- Closes the lower end of an air cylinder and guides the piston rod.
- Datum: upper face of the circlip that holds it from below.
- Cylinder: bore 52 mm, ending at a step 28.1 mm above the datum.
- Rod: 19.94 mm, sliding 84 mm.
- Bush for the rod: 23 mm outside, 20 mm long, pressed in.
- O-rings: 20 × 2.5 mm on the rod, 48 × 2 mm in the cylinder's bore.
- The piston's bumper, 38 × 27 mm, lands on the upper face.
- Load: 1.2 kN downwards from air above, or 1.3 kN from the resting piston.
- Air at 0.66 MPa above, open air below, up to 60 °C.
- 1,000 a year.

Step and circlip hold the cap without screws, so it is a plain turned ring, 28 mm long with 0.1 mm of end play. Its 51.92 mm rim slides into the 52 mm bore.

The bush sits at the lower end, in a 23 mm seat 20 mm deep. Both O-rings lie above it, towards the pressure. The rod's groove is 24.2 mm in diameter and squeezes its cord by about 15%. The outer groove, 48.8 mm at the root, gives 20%. Side by side at the same height they cost no extra length and still leave 12 mm of metal between them.

Above the bush the hole is 20.4 mm, so the rod touches only bush and ring. The top face is flat for the bumper.

6061-T6 carries these loads easily. Rim, bush seat and grooves are cut in one chucking, which keeps the rod in line with the cylinder. Chamfers of 0.3 mm break the rim's two edges, and the cap is anodised. A sharp mouth on the bush seat could start the bush askew or shave the seat, so it has a lead-in 0.8 mm long, at 20° to the axis. That leaves 19.2 mm of the seat's depth to grip the bush.

CAD program (build123d, mm):

```python
"""Rod cap."""

from build123d import *

CAP_D = 51.92
CAP_L = 28
CAP_HOLE = 20.4
CAP_GROOVE, ROD_GROOVE, BUSH_D, BUSH_L = (48.8, 22, 3), (24.2, 22.5, 3.15), 23, 20
BUSH_LEAD, BUSH_FLARE = 0.8, 0.29  # the seat's lead-in: length and widening per side, 20 degrees to the axis
UP, DOWN = (Align.CENTER, Align.CENTER, Align.MIN), (Align.CENTER, Align.CENTER, Align.MAX)
FLIP = Rot(180, 0, 0)


def sink(places, d, depth):
    with Locations(*places):
        Cylinder(d / 2, depth, align=DOWN, mode=Mode.SUBTRACT)


def ring(outer, inner, height):
    with BuildPart(mode=Mode.PRIVATE) as part:
        Cylinder(outer / 2, height, align=UP)
        Hole(inner / 2)
    return part.part


def turn_grooves(*grooves):
    for d, z, width in grooves:
        add(Pos(0, 0, z) * ring(2 * d, d, width), mode=Mode.SUBTRACT)


with BuildPart() as cap:
    Cylinder(CAP_D / 2, CAP_L, align=UP)
    chamfer(cap.edges().filter_by(GeomType.CIRCLE), 0.3)
    Hole(CAP_HOLE / 2)
    sink([FLIP], BUSH_D, BUSH_L)
    Cone(BUSH_D / 2 + BUSH_FLARE, BUSH_D / 2, BUSH_LEAD, align=UP, mode=Mode.SUBTRACT)
    sink([Pos(0, 0, ROD_GROOVE[1]) * FLIP], ROD_GROOVE[0], ROD_GROOVE[2])
    turn_grooves(CAP_GROOVE)

result = cap.part
```
